This cover closes the top of a wheeled disinfection cabinet around a central neck. It is part of the fire enclosure for mains parts and heaters, gets wiped with disinfectant, and is what the user sees first.

Datum: cabinet centre, at the seam above the side covers; y rearward.

- Side covers: outline 550 × 494 mm (sides R1400, ends R3000, corners R50), ending 1 mm below the datum.
- Collar round the neck: radius 140 mm at the rear, straight sides forward. Its brim, 18 mm wide, is bonded underneath at z 70.
- Front panel: 294 mm wide, running back to the collar.
- Four 20 mm posts on the frame meet the underside at (±205, ±90), z 70.
- Handle legs: 32 mm tubes, vertical, at (±222, −192).

We make 150 a year and have little money for tools.

A shallow shell more than half a metre wide, at 150 a year, suits vacuum forming over a single raised tool. The sheet is flame-retardant ABS, nominally 3 mm. Its top is at z 73, which puts the underside on posts and brim.

All walls lean 3° so that the shell leaves the tool. The crown's edge is rounded to 38 mm, and the posts still meet flat material inside it. Round the foot runs a bead 22 mm high. It stands 4 mm proud of the side covers, so liquid that runs off the top drips clear of the seam.

A router then cuts a horseshoe opening: 2 mm clear of the collar at its sides and rear, and 1.5 mm clear of the front panel on each side. It also cuts two 34 mm holes for the handle, 1 mm clear all round, so the tube never loads the shell.

CAD program (FreeCAD, mm):

```python
"""Top cover."""

import math
import FreeCAD as App
import Part
from FreeCAD import Vector

WALL = 3
WIDTH, DEPTH = 550, 494
SIDE_R, FACE_R, CORNER_R = 1400, 3000, 50
SEAM_Z = 913
TOP_Z = 986
PANEL_HALF, SEAM_GAP = 147, 1.5
BEAD, BEAD_H, TOP_ROUND, DRAFT = 4, 22, 38, 3
COLLAR_R = 140
COLLAR_FRONT = -152
HANDLE_D = 32
HANDLE_X = 222
HANDLE_Y = -192
HANDLE_HOLE = HANDLE_D + 2
UP = Vector(0, 0, 1)


def tan(degrees):
    return math.tan(math.radians(degrees))


def cos(degrees):
    return math.cos(math.radians(degrees))


def drill(shape, d, places, depth=8):
    """Plain holes in the shape, depth to each side of their places."""
    return shape.cut([Part.makeCylinder(d / 2, 2 * depth, p - UP * depth) for p in places])


def plan():
    """The arcs of the cabinet's outline as (x, y, radius, start, end), moved in by CORNER_R, so that the corners have no radius."""
    side_x, face_y = SIDE_R - WIDTH / 2, FACE_R - DEPTH / 2
    side_r, face_r = SIDE_R - CORNER_R, FACE_R - CORNER_R
    # the corner's centre, where the side's and the back's arcs meet
    d = math.hypot(side_x, face_y)
    turn = math.acos((side_r**2 + d**2 - face_r**2) / (2 * side_r * d)) - math.atan2(face_y, side_x)
    x, y = side_r * math.cos(turn) - side_x, side_r * math.sin(turn)
    s = math.degrees(turn)
    f = math.degrees(math.atan2(x, y + face_y))
    sides = [
        (-side_x, 0, side_r, -s, s),
        (0, -face_y, face_r, 90 - f, 90 + f),
        (side_x, 0, side_r, 180 - s, 180 + s),
        (0, face_y, face_r, 270 - f, 270 + f),
    ]
    corners = [
        (x, y, 0, s, 90 - f),
        (-x, y, 0, 90 + f, 180 - s),
        (-x, -y, 0, 180 + s, 270 - f),
        (x, -y, 0, 270 + f, 360 - s),
    ]
    return sides, corners


HANDLE_FEET = [(HANDLE_X, HANDLE_Y), (-HANDLE_X, HANDLE_Y)]


def top_form(under=0.0):
    """The top cover's profile from the seam up, under its skin by so much: a bead, and a rounded crown on it."""

    def centre(inset, z, radius):
        return Vector(CORNER_R - inset - z * tan(DRAFT) - radius / cos(DRAFT), 0, z)

    def on(middle, radius, degrees):
        a = math.radians(degrees)
        return middle + Vector(radius * math.cos(a), 0, radius * math.sin(a))

    bead_r, crown_r = 9 - under, TOP_ROUND - under
    top = TOP_Z - SEAM_Z - under
    bead = centre(under - BEAD, BEAD_H - under - bead_r, bead_r)
    crown = centre(under + 1, top - crown_r, crown_r)
    # the bead's round ends where it runs into the crown's side
    end = DRAFT + math.degrees(math.acos((bead_r - (BEAD + 1) * cos(DRAFT)) / bead_r))

    p0 = Vector(CORNER_R + BEAD - under, 0, 0)
    p1, p2, p3 = [on(bead, bead_r, a) for a in (DRAFT, (DRAFT + end) / 2, end)]
    p4, p5, p6 = [on(crown, crown_r, a) for a in (DRAFT, (DRAFT + 90) / 2, 90)]
    p7 = Vector(0, 0, top)
    edges = [
        Part.LineSegment(p0, p1).toShape(),
        Part.Arc(p1, p2, p3).toShape(),
        Part.LineSegment(p3, p4).toShape(),
        Part.Arc(p4, p5, p6).toShape(),
        Part.LineSegment(p6, p7).toShape(),
    ]
    return edges, p0, p7


def top_opening():
    """The horseshoe's gap, for the collar and the front panel."""
    r, half, reach = COLLAR_R + 2, PANEL_HALF + SEAM_GAP, -DEPTH / 2 - 25
    side = [(r, 0), (r, COLLAR_FRONT + 32), (half, COLLAR_FRONT), (half, reach)]
    points = [Vector(x, y, -100) for x, y in side + [(-x, y) for x, y in side[::-1]]]
    line = Part.makePolygon(points)
    arc = Part.Arc(points[-1], Vector(0, r, -100), points[0]).toShape()
    return Part.Face(Part.Wire(line.Edges + [arc]))


# the wall's section, with x = 0 at the corners' centres
outer, outer_foot, outer_top = top_form()
inner, inner_foot, inner_top = top_form(WALL)
top_end = Part.LineSegment(outer_top, inner_top).toShape()
foot_end = Part.LineSegment(inner_foot, outer_foot).toShape()
section = Part.Face(Part.Wire(outer + [top_end] + inner[::-1] + [foot_end]))

# the wall, turned about the centre of each arc of the outline
sides, corners = plan()
pieces = []
for x, y, radius, start, end in sides + corners:
    piece = section.translated(Vector(radius, 0, 0)).revolve(Vector(0, 0, 0), UP, end - start)
    if piece.Volume < 0:
        piece.reverse()
    piece.rotate(Vector(0, 0, 0), UP, start)
    piece.translate(Vector(x, y, 0))
    pieces.append(piece)

# the flat middle of the top
under_top = TOP_Z - SEAM_Z - WALL
rim = [Part.makeCircle(radius, Vector(x, y, under_top), UP, start, end) for x, y, radius, start, end in sides]
middle = Part.Face(Part.Wire(rim)).extrude(UP * WALL)

cover = middle.multiFuse(pieces).removeSplitter()
cover = cover.cut(top_opening().extrude(UP * 200))
cover = drill(cover, HANDLE_HOLE, [Vector(x, y, TOP_Z - SEAM_Z) for x, y in HANDLE_FEET], 20)

result = cover
Part.show(result)
```
